On each side of a 500 kg tracked vehicle the last road wheel hangs on a flat arm. We need the piece that holds this arm at the right distance from the hull's side plate.

Take the wheel's axis as datum. Two M10 screws pass through the arm at 78 and 106 mm from it, on a line that leans 25° forward from vertical, and go on into the hull's side. The arm's inner face lies 41.5 mm from the hull. The wheel's inner disc, 116 mm in diameter, turns in that same gap.

If the vehicle rocks back with its 73 kg load, its two last wheels carry everything, about 2.8 kN each. That force acts 54 mm out from the hull. Expect water and grit. Yearly need: six.

This is a spacer in compression, clamped by the arm's own screws, so aluminium 6061-T6 is strong enough. It is milled to 41.5 mm between two parallel faces, because that length sets the wheel in line with the belt.

The wheel's load tries to tip the arm with 2.8 kN × 54 mm = 151 N·m. The block's long side, 58 mm, lies nearly upright and gives the clamped faces their length against it. Across, it is 40 mm.

It begins 63 mm from the wheel's axis. The disc's radius is 58, so 5 mm stay free. At the other end it runs 15 mm past the outer screw. Two 11 mm holes go straight through, and the four corners of the outline have a 6 mm radius. The block is symmetrical and serves either side of the vehicle.

The model, in build123d:

```python
"""Arm block. x runs from the wheel's axis through the two screws; z runs outward from the vehicle's middle, so the hull's side lies at z = 292."""

import math
from build123d import *

CLEAR = {3: 3.4, 4: 4.5, 5: 5.5, 6: 6.6, 8: 9, 10: 11, 12: 13.5, 16: 17.5}
UP = (0, 0, 1)
HULL_X = 292
BELT_X = 346
BOGIE_T = 25
ARM_BOLTS = (78, 106)


def polygon(*corners):
    """A face through (x, y) corners; a third number rounds the corner, or chamfers it if negative."""
    turns = []
    for before, corner, after in zip(corners[-1:] + corners[:-1], corners, corners[1:] + corners[:1]):
        p, size = Vector(corner[:2]), corner[2] if len(corner) > 2 else 0
        a, b = (Vector(before[:2]) - p).normalized(), (Vector(after[:2]) - p).normalized()
        half = math.radians(a.get_angle(b)) / 2
        run = size / math.tan(half) if size > 0 else -size
        turns.append((p + a * run, p + (a + b).normalized() * (size / math.sin(half) - size) if size > 0 else None, p + b * run))
    edges = []
    for (start, middle, end), following in zip(turns, turns[1:] + turns[:1]):
        if (end - start).length > 1e-6:
            edges.append(Edge.make_line(start, end) if middle is None else Edge.make_three_point_arc(start, middle, end))
        if (following[0] - end).length > 1e-6:
            edges.append(Edge.make_line(end, following[0]))
    face = Face(Wire(edges))
    return face if face.normal_at().Z > 0 else -face


def frame(x0, x1, y0, y1, radius=0):
    return polygon((x0, y0, radius), (x1, y0, radius), (x1, y1, radius), (x0, y1, radius))


def sunk(points, into, *steps):
    """Cuts a stepped hole, given as (diameter, depth) corners, at each point."""
    tool = Solid.revolve(Plane.XZ * polygon((0, 0), *((d / 2, -z) for d, z in steps)), 360, Axis.Z)
    with Locations(*(Plane(p, z_dir=-Vector(into)) for p in points)):
        add(tool, mode=Mode.SUBTRACT)


def drilled(points, into, d, depth):
    sunk(points, into, (d, 0), (d, depth), (0, depth))


def slab(face, start, end, plane=Plane.XY, mode=Mode.ADD):
    """Extrudes a face between two heights over a plane."""
    extrude(plane.offset(start) * face, end - start, dir=plane.z_dir, mode=mode)


with BuildPart() as block:
    slab(frame(ARM_BOLTS[0] - 15, ARM_BOLTS[1] + 15, -20, 20, 6), HULL_X, BELT_X - BOGIE_T / 2)
    drilled([(x, 0, HULL_X) for x in ARM_BOLTS], UP, CLEAR[10], 50)

result = block.part
```
